Optical modules ship with an open fibre port, and a speck of dust on the fibre ends spoils the link. We need 100,000 stoppers a year that fingers can pull out and push back in many times.

The port, measured outward from the ferrule's face:
- Mouth 12.9 x 8.3, at 11.0 out.
- Two plastic catches 8.5 apart, at about 9 out, on arms 9.7 apart.
- Guide faces 5.05 apart, from 4.4 out to a stop 0.5 behind the face; a funnel leads to them from 5.8 out.
- The ferrule, 6.4 x 2.5, must not be touched on its face. Two 0.7 pins, 4.6 apart, stand 2.2 out of it.
- In front of the mouth, the legs of a pull handle stand 14.8 apart; it is open above and below.

It must stay in by itself during shipping, shed no particles and leave no residue.

Friction alone has to hold it, so it is moulded in EPDM rubber and made slightly too large. The grade is peroxide-cured and free of oil, since common EPDM can sweat out oil and curing residues beside the fibre ends; a bake after moulding drives off what the peroxide leaves. The nose is 8.9 x 5.45, which gives 0.4 of squeeze between both the guides and the catches; a 0.4 chamfer starts it.

A pocket 6.8 x 3.0 and 6.5 deep surrounds the ferrule's end and the pins, to keep the rubber off the polished face. It also cores the nose to walls of 1.05 to 1.2. Carried straight to the nose's end, it would be too tight at the ferrule: the guides squeeze its height to about 2.6, which leaves 0.05 a side, less than rubber mouldings vary, and between the catches' arms the nose's end can stray 0.4 sideways where the pocket would have 0.2 to spare. So the first 1.0 of the pocket's depth, counted from the nose's end, is widened to 7.4 x 3.4; that leaves 0.5 a side in width and, squeezed, 0.25 in height. The walls there are 0.75 to 1.0, and the chamfer leaves the end's face 0.35 wide at its narrowest.

Dust is stopped at the mouth by a collar that tapers at 16 degrees. Level with the mouth it is about 13.3 wide against 12.9, so it wedges in. Behind it a flange 14.4 x 9.6 passes between the handle's legs with 0.2 a side. For the fingers there is a T-shaped grip 10 wide: a 2.2 stem with a bar 5.7 high at its end, blended by 1.5 radii where they meet. The stem's root at the flange carries the same pull, and at a sharp corner the rubber would start to tear, so both broad faces of the stem run into the flange with the same 1.5 radii. They spread the pull from 10 x 2.2 to 10 x 5.2, so the corners left at the stem's narrow ends carry on average less than half the stress.

The model, in CadQuery:

```python
"""Dust plug, in peroxide-cured EPDM free of oil. x = 0 is the ferrule's face, and outward is -x."""

import cadquery as cq

PORT_W = 12.5
PORT_H = 7.9
CATCH_X = -8.3
CATCH_GAP = 8.5
CATCH_L = 1.8
GUIDE_GAP = 5.05
FLANGE_X = 0.5
MT_W = 6.4
MT_H = 2.5
PLUG_FLANGE_X, PLUG_FLANGE_W, PLUG_FLANGE_H, PLUG_T = -12.0, 14.4, 9.6, 2.0
KNOB_X, KNOB_W, KNOB_H, STEM_T, STEM_R = -24.8, 10.0, 5.7, 2.2, 1.5
PLUG_GRIP, PLUG_LEAD, POCKET_X, COLLAR_OVER, COLLAR_TAPER = 0.4, 0.4, -6.0, 1.4, 16
ENTRY_L, ENTRY_W, ENTRY_H = 1.0, 7.4, 3.4  # the pocket's wider end, clear of the ferrule when squeezed
FROM_X = (False, True, True)


def bar(x0, x1, w, h, r, draft=0):
    """A section at x0, drawn to x1 with draft."""
    section = cq.Sketch().rect(w, h).vertices().fillet(r)
    return cq.Workplane("YZ", origin=(x0, 0, 0)).placeSketch(section).extrude(x1 - x0, taper=draft)


neck = PLUG_FLANGE_X - PLUG_T
knob = cq.Workplane("XY", origin=(KNOB_X, 0, 0))
plug = (
    knob.box(PLUG_T, KNOB_W, KNOB_H, centered=FROM_X)
    .union(knob.box(neck - KNOB_X, KNOB_W, STEM_T, centered=FROM_X))
    .edges("|Y")
    .filter(lambda e: e.Center().x < neck - 1 and abs(e.Center().z) < STEM_T)
    .fillet(STEM_R)
    .intersect(bar(KNOB_X, neck, KNOB_W, KNOB_H, r=0.4))
    # The stem's root, blended into the flange as its other end is into the bar
    .union(cq.Workplane("XY", origin=(neck, 0, 0)).box(PLUG_T, KNOB_W, KNOB_H, centered=FROM_X))
    .edges("|Y")
    .filter(lambda e: e.Center().x > neck - 1 and abs(e.Center().z) < STEM_T)
    .fillet(STEM_R)
    .union(bar(neck, PLUG_FLANGE_X, PLUG_FLANGE_W, PLUG_FLANGE_H, r=0.4))
)

# A tapered collar shuts the port's mouth; the nose grips between the guides and caps the ferrule
collar = bar(
    PLUG_FLANGE_X, CATCH_X - CATCH_L - 0.2, PORT_W + COLLAR_OVER, PORT_H + COLLAR_OVER, r=0.8, draft=COLLAR_TAPER
)
nose = (
    bar(PLUG_FLANGE_X, FLANGE_X, CATCH_GAP + PLUG_GRIP, GUIDE_GAP + PLUG_GRIP, r=0.5)
    .faces(">X")
    .edges()
    .chamfer(PLUG_LEAD)
)
pocket = bar(POCKET_X, FLANGE_X, MT_W + 0.4, MT_H + 0.5, r=0.3).union(
    bar(FLANGE_X - ENTRY_L, FLANGE_X, ENTRY_W, ENTRY_H, r=0.3)
)

result = plug.union(collar).union(nose).cut(pocket)
```
